At the rear left of a drone's frame, this block joins two beams and carries a folding arm. Turned over, it also serves at the front left.

Datum: aircraft centre, frame mid-height; x left, y rearward.
- Beams: ends milled 19.5 mm wide, 76 mm high. The side rail is centred on x = 173 and ends at y = 195.5; the cross beam is centred on y = 238 and ends at x = 149.5. Cables come through each beam's open middle cell, 16 mm wide and 40 mm high, centred on z = 0. Plates 2 mm thick lie flush above and below the block.
- At z = ±28, 6 mm pins at y = 167 and x = 121; M6 bolts at y = 176 and x = 134.
- Arm fork: seat centre (216.1, 233.6, -8), facing 37 degrees rearward of +x. Four M8 screws at ±31 across, ±15 high, the pattern rolled 10 degrees, top forward. Cables pass its centre.
- M6 screws from above and below at (209, 192), (163, 256), (155, 214).
- Load: 430 N up, 775 mm out from the seat.
- 4,000 a year.

Nearly every feature is upright and constant in plan, so the block is a 6061-T6 extrusion cut 72 mm high; the two plates make up the beams' 76 mm.

Two slots, 36 mm deep, grip the beams between 4.2 mm tongues. They are milled to 19.6 mm, since an extruded slot would not hold that fit. The cross beam's pins take about 430 x 0.714 / 0.056 = 5.5 kN each, which bears on two tongues at 109 MPa.

Behind the arm's seat the wall is 12 mm. The load there is 333 N m. At the front left the fork pries on the block's top edge, 28 mm above the seat's centre, which puts 3 to 4 kN in each lower M8 screw, so full threads in a thick wall matter.

The middle is hollow, as a junction for cables: a 32 mm hole leads to the arm and two 18 mm holes to each beam. Three screw ports run through the section, tapped M6 from both ends. Slot mouths have 0.8 mm lead-ins for assembly.

CAD program (OpenSCAD, mm):

```openscad
// Left corner.

$fn = 96;

MOTOR_X = 835;
MOTOR_Y = 700;
ARM_ANGLE = 37;  // from the cross axis
ARM_STEP = 8;  // front arms above, rear arms below the middle
ARM_LENGTH = 765;  // fork's web to rotor axis
HINGE_TILT = 10;  // front arms fold upward, rear arms downward
BEAM_W = 20;
BEAM_H = 76;
RAIL_X = 173;
RAIL_END = 196;
CROSS_Y = 238;
CROSS_END = 150;
RAIL_BOLT_Y = 176;
CROSS_BOLT_X = 134;
BOLT_Z = 28;
TONGUE = 4.2;
TONGUE_L = 36;
SLOT_W = 19.6;
DOWEL_D = 6;
DOWEL_IN = 7;
LEAD_IN = 0.8;  // chamfer of slots
CAP_T = 2;
CORNER_H = BEAM_H - 2 * CAP_T;
CORNER_WALL = 12;
CORNER_FACE = 48;
PORTS = [[209, 192], [163, 256], [155, 214]];  // M6 screw ports of a corner
CORNER_WAY_D = 18;  // cable ways from the beams into a corner
CORNER_WAY_Z = 10;
WEB_T = 10;
PASSAGE_D = 32;

M6_TAP_DRILL = 5;
M6_CLEAR = 6.6;
M8_TAP_DRILL = 6.8;
M8_PITCH = 1.25;

eps = 0.5;  // cutters start this far outside the face

// An outline from its +x half.
function both(half) = concat(half, [for (i = [len(half) - 1 : -1 : 0]) [-half[i].x, half[i].y]]);

// A point of the rear left corner, behind its face and across it toward the fold.
function on_corner(back, across) =
    let (reach = ARM_LENGTH + WEB_T + back)
    [MOTOR_X - reach * cos(ARM_ANGLE) + across * sin(ARM_ANGLE),
     MOTOR_Y - reach * sin(ARM_ANGLE) - across * cos(ARM_ANGLE)];

RAIL_DOWEL_Y = RAIL_END - TONGUE_L + DOWEL_IN;
CROSS_DOWEL_X = CROSS_END - TONGUE_L + DOWEL_IN;
RAIL_IN = RAIL_X - SLOT_W / 2;
RAIL_OUT = RAIL_X + SLOT_W / 2;
CROSS_IN = CROSS_Y - SLOT_W / 2;
CROSS_OUT = CROSS_Y + SLOT_W / 2;
CORNER_FRONT = [
    [RAIL_OUT + TONGUE, 182],
    on_corner(10, CORNER_FACE + 2),
    on_corner(0, CORNER_FACE + 2),
    on_corner(0, -CORNER_FACE - 2),
    on_corner(10, -CORNER_FACE - 2),
    [146, CROSS_OUT + TONGUE + 7],
    [141, CROSS_OUT + TONGUE]
];
CORNER_BACK = [[141, CROSS_IN - TONGUE], [RAIL_IN - TONGUE, 198]];
RAIL_TIP = RAIL_END - TONGUE_L;
CROSS_TIP = CROSS_END - TONGUE_L;
CORNER_ROOM = [
    [163, RAIL_END + 4],
    [216, RAIL_END + 4],
    on_corner(CORNER_WALL, 39),
    on_corner(CORNER_WALL, -40),
    [170, 250],
    [CROSS_END + 4, 248],
    [CROSS_END + 4, 224],
    [163, 218]
];

// across, from the tips
SLOT = both([
    [-SLOT_W / 2 - TONGUE, 0],
    [-SLOT_W / 2 - LEAD_IN, 0],
    [-SLOT_W / 2, LEAD_IN],
    [-SLOT_W / 2, TONGUE_L]
]);

CORNER_OUTLINE = concat(
    [for (p = SLOT) [RAIL_X + p[0], RAIL_TIP + p[1]]],
    CORNER_FRONT,
    [for (p = SLOT) [CROSS_TIP + p[1], CROSS_Y - p[0]]],
    CORNER_BACK
);

// A drilled hole along +z: depth is to the full diameter, thread the tapped depth.
module drill(d, depth, tap = 0, thread = 0) {
    wall = tap > 0
        ? [[tap / 2, -eps], [tap / 2, thread], [d / 2, thread]]
        : [[d / 2, -eps]];
    rotate_extrude()
        polygon(concat([[0, -eps]], wall, [[d / 2, depth], [0, depth + d / 2 / tan(59)]]));
}

module block() {
    linear_extrude(CORNER_H, center = true)
        difference() {
            polygon(CORNER_OUTLINE);
            polygon(CORNER_ROOM);
            for (port = PORTS)
                translate(port) circle(d = M6_TAP_DRILL);
        }
}

// Dowel and bolt holes across the two slots.
module beam_holes() {
    for (z = [-BOLT_Z, BOLT_Z]) {
        translate([RAIL_OUT + TONGUE, RAIL_DOWEL_Y, z])
            rotate([0, -90, 0]) drill(DOWEL_D, BEAM_W + 9);
        translate([CROSS_DOWEL_X, CROSS_OUT + TONGUE, z])
            rotate([90, 0, 0]) drill(DOWEL_D, BEAM_W + 9);
        translate([RAIL_OUT + TONGUE, RAIL_BOLT_Y, z])
            rotate([0, -90, 0]) drill(M6_CLEAR, BEAM_W + 9);
        translate([CROSS_BOLT_X, CROSS_OUT + TONGUE, z])
            rotate([90, 0, 0]) drill(M6_CLEAR, BEAM_W + 9);
    }
}

// M8 screws and cable passage of the fork; hand is the way the fork is rolled.
module fork_holes(hand) {
    thread = CORNER_WALL + 3;
    face = on_corner(0, 0);
    translate([face.x, face.y, -hand * ARM_STEP])
        rotate([hand * HINGE_TILT, 0, ARM_ANGLE]) {
            for (y = [-31, 31], z = [-15, 15])
                translate([0, y, z])
                    rotate([0, -90, 0])
                        drill(M8_TAP_DRILL, thread + 2 * M8_PITCH, tap = 8, thread = thread);
            rotate([0, -90, 0]) drill(PASSAGE_D, CORNER_WALL + 1);
        }
}

module cable_ways() {
    for (z = [-CORNER_WAY_Z, CORNER_WAY_Z]) {
        translate([RAIL_X, RAIL_END, z])
            rotate([-90, 0, 0]) drill(CORNER_WAY_D, 5);
        translate([CROSS_END, CROSS_Y, z])
            rotate([0, 90, 0]) drill(CORNER_WAY_D, 5);
    }
}

// M6 threads at both ends of the screw ports.
module port_threads() {
    thread = 18;
    for (port = PORTS, side = [0, 1])
        mirror([0, 0, side])
            translate([port.x, port.y, CORNER_H / 2 - thread])
                cylinder(d = 6, h = thread + eps);
}

hand = 1;

difference() {
    block();
    beam_holes();
    fork_holes(hand);
    cable_ways();
    port_threads();
}
```
